Four posts hold the roof of a racing quadcopter above its deck, with the electronics in between.

- Deck and roof are 28 mm apart, face to face.
- An M3 screw enters each end on the post's axis. From below it reaches 6 mm in; from above, 6.5 or 8 mm.
- The screws are tightened to 1 kN at most.
- Both plates offer a flat landing 7 mm across.
- Soft moulded sleeves are pushed over the post from its ends, at any angle, and some grip it by stretching. They must not be cut.
- The posts take knocks when the craft crashes, and each gram counts.
- 4,800 are needed a year.

The sleeves decide the outside: it is plain and round, because a hexagon's corners would cut into them and hold them unevenly. A round post also comes straight off a lathe from bar.

At 5 mm diameter it sits well within the 7 mm landing. Beside the M3 thread there is 1 mm of wall, or 12.6 mm² of section, so a 1 kN screw load gives 80 MPa. That is easy for 7075-T6, which also holds a small thread better than softer alloys. Steel would weigh nearly three times as much.

A 2.5 mm hole runs right through and serves as the tapping hole for both ends. The threads are 9 mm deep, so the longest screw, at 8 mm, can't bottom before it clamps. Chamfers of 0.3 mm on the ends let the sleeves start without tearing. The post is anodised.

The model, in CadQuery:

```python
"""Standoff."""

import cadquery as cq

STANDOFF_D, STANDOFF_L = 5, 28
STANDOFF_THREAD = 9
EDGE = 0.3

result = (
    cq.Workplane("XY")
    .circle(STANDOFF_D / 2)
    .extrude(STANDOFF_L)
    .faces("<Z or >Z")
    .edges()
    .chamfer(EDGE)
    .faces(">Z")
    .workplane()
    .cboreHole(2.5, 3, STANDOFF_THREAD)
    .faces("<Z")
    .workplane()
    .hole(3, STANDOFF_THREAD)
)
```
